- Floor of a toy robot's torso. It is the only link between the body and the legs.
- Datum: centre of its underside; y to the back, z up.
- Four torso plates stand round it and lean inward by 14°. Their inner faces cross z = 0 at 17 mm from the centre. Each has a 4.2 mm hole 7.2 mm up its slope, for an M4 screw from outside. Nobody can reach inside.
- The hip bracket needs an upright face at y = -3.5, facing back, with a hole for M4 at x = 0, z = -6.2. The bracket is 10 mm high there and carries the hip axle at y = +3, z = -6.2.
- A child's push on the head sends 30 N down to the axle, and hip friction adds up to 0.15 N m. Nothing may bend.
- 50,000 a year, indoors, no sharp edges.

The upright face for the hips could be a separate bracket, but that needs another die and screw. I cut a tongue out of the floor's own middle and fold it down.

The tongue decides the sheet. The axle is 7.25 mm behind its mid-plane: 30 N gives 218 N mm, plus 150 from friction. A 10 mm wide tongue in 1.5 mm steel sees 368 / 3.75 = 98 MPa. In 0.8 mm it would see about 335 MPa and bend. So the piece is 1.5 mm DC01.

The window is 14 mm wide, which leaves 2 mm beside the tongue for the punch. Round reliefs end the cuts at the bend, so they don't tear.

Four lugs fold up by 104° to lie on the leaning plates. Their holes are drawn and tapped, with 2.8 mm of thread, as no nut could be held inside. The floor is 26 mm square with 4 mm corners. A progressive die cuts, taps and folds the tongue; a multi-slide folds the lugs. Then it is tumbled and nickel plated.

CAD program (build123d, mm):

```python
"""Torso base."""

import math
from collections import namedtuple
from build123d import *

HOLE = 4.2  # clearance for M4
STRIP_W = 10
T = 0.8  # the kit's usual sheet; this piece is of THICK, below
BEND_R = 0.6
Sheet = namedtuple("Sheet", "t radius collar")
THIN = Sheet(T, BEND_R, 1)
THICK = Sheet(1.5, 0.8, 1.3)  # of the torso's base, which alone joins the body to the legs
THREAD = 4
LEAN = 14
BASE_W, BASE_LUG = 34, 7.2
BASE_PLATE, BASE_CORNER_R, BASE_FILLET = 26, 4, 1
WINDOW_W, WINDOW_L = 14, 15.5  # the apron is cut out of the base
APRON_DROP, APRON_TAIL = 6.2, 1
HIP_LUG, HIP_SETBACK = 6.5, 3  # the hips stand behind the torso's middle, as the feet reach further forward than back


def sin(angle):
    return math.sin(math.radians(angle))


def cos(angle):
    return math.cos(math.radians(angle))


def tan(angle):
    return math.tan(math.radians(angle))


APRON_Y = HIP_SETBACK - HIP_LUG
Lug = namedtuple("Lug", "corner bend hole tapped tail sheet", defaults=(False, 0, THIN))
BASE = Lug(BASE_W / 2, 90 + LEAN, BASE_LUG, tapped=True, sheet=THICK)
APRON = Lug(APRON_Y, 90, APRON_DROP + THICK.t, tail=APRON_TAIL, sheet=THICK)


def setback(bend, sheet=THIN):
    """From a bend's outer corner to where the sheet is flat again."""
    return (sheet.radius + sheet.t) * tan(bend / 2)


def bend_start(lug):
    return lug.corner - setback(lug.bend, lug.sheet)


def leg_sketch(start, holes, tail=0):
    """A flat leg along x, square at start and round about its last hole."""
    with BuildSketch() as leg:
        with Locations((start, 0)):
            Rectangle(holes[-1] + tail - start, STRIP_W, align=(Align.MIN, Align.CENTER))
        with Locations((holes[-1] + tail, 0)):
            Circle(STRIP_W / 2)
        with Locations((start, 0)):
            Rectangle(STRIP_W, STRIP_W, align=(Align.MAX, Align.CENTER), mode=Mode.SUBTRACT)
        with Locations(*[(x, 0) for x in holes]):
            Circle(HOLE / 2, mode=Mode.SUBTRACT)
    return leg.sketch


def section_sketch(x, width, sheet=THIN):
    """The sheet's section where a bend starts."""
    with BuildSketch(Plane.YZ.offset(x)) as section:
        Rectangle(width, sheet.t, align=(Align.CENTER, Align.MIN))
    return section.sketch


def bend_axis(x, way, sheet=THIN):
    """The axis about which the end at +x (way 1) or -x (way -1) folds up."""
    return Axis((x, 0, sheet.radius + sheet.t), (0, -way, 0))


def lug_plane(corner, way, bend):
    """The outer face of a lug: x runs from the outer corner to the tip, z into the sheet."""
    return Plane((corner, 0, 0), x_dir=(way * cos(bend), 0, sin(bend)), z_dir=(-way * sin(bend), 0, cos(bend)))


def tapped_collar(sheet=THIN):
    """Stands in a hole of the sheet, on its outer face."""
    with BuildPart() as collar:
        with BuildSketch():
            Circle((THREAD + sheet.t) / 2)
            Circle(THREAD / 2, mode=Mode.SUBTRACT)
        extrude(amount=sheet.t + sheet.collar)
    return collar.part


def folded_lug(size):
    """The bend and the round-ended lug, at the +x end of a web that lies on z = 0."""
    start, face = bend_start(size), lug_plane(size.corner, 1, size.bend)
    with BuildPart() as lug:
        revolve(section_sketch(start, STRIP_W, size.sheet), bend_axis(start, 1, size.sheet), size.bend)
        extrude(face * leg_sketch(setback(size.bend, size.sheet), (size.hole,), size.tail), size.sheet.t, dir=face.z_dir)
        if size.tapped:
            add(face * Pos(size.hole, 0) * tapped_collar(size.sheet))
    return lug.part


# Four lugs take the plates, and the apron is folded down out of the middle
root, relief = bend_start(APRON), (WINDOW_W - STRIP_W) / 2
with BuildPart() as base:
    with BuildSketch() as web:
        RectangleRounded(BASE_PLATE, BASE_PLATE, BASE_CORNER_R)
        with PolarLocations(0, 2, angular_range=180):
            Rectangle(2 * bend_start(BASE), STRIP_W)
        fillet(web.vertices().sort_by_distance((0, 0, 0))[:8], BASE_FILLET)
        with Locations((0, root)):
            Rectangle(WINDOW_W, WINDOW_L - WINDOW_W / 2, align=(Align.CENTER, Align.MIN), mode=Mode.SUBTRACT)
            with GridLocations(STRIP_W + relief, 0, 2, 1):
                Circle(relief / 2, mode=Mode.SUBTRACT)
        with Locations((0, root + WINDOW_L - WINDOW_W / 2)):
            Circle(WINDOW_W / 2, mode=Mode.SUBTRACT)
    extrude(amount=THICK.t)
    with PolarLocations(0, 4):
        add(folded_lug(BASE))
    add(Plane((0, 0, THICK.t), x_dir=(0, 1, 0), z_dir=(0, 0, -1)) * folded_lug(APRON))

result = base.part
```
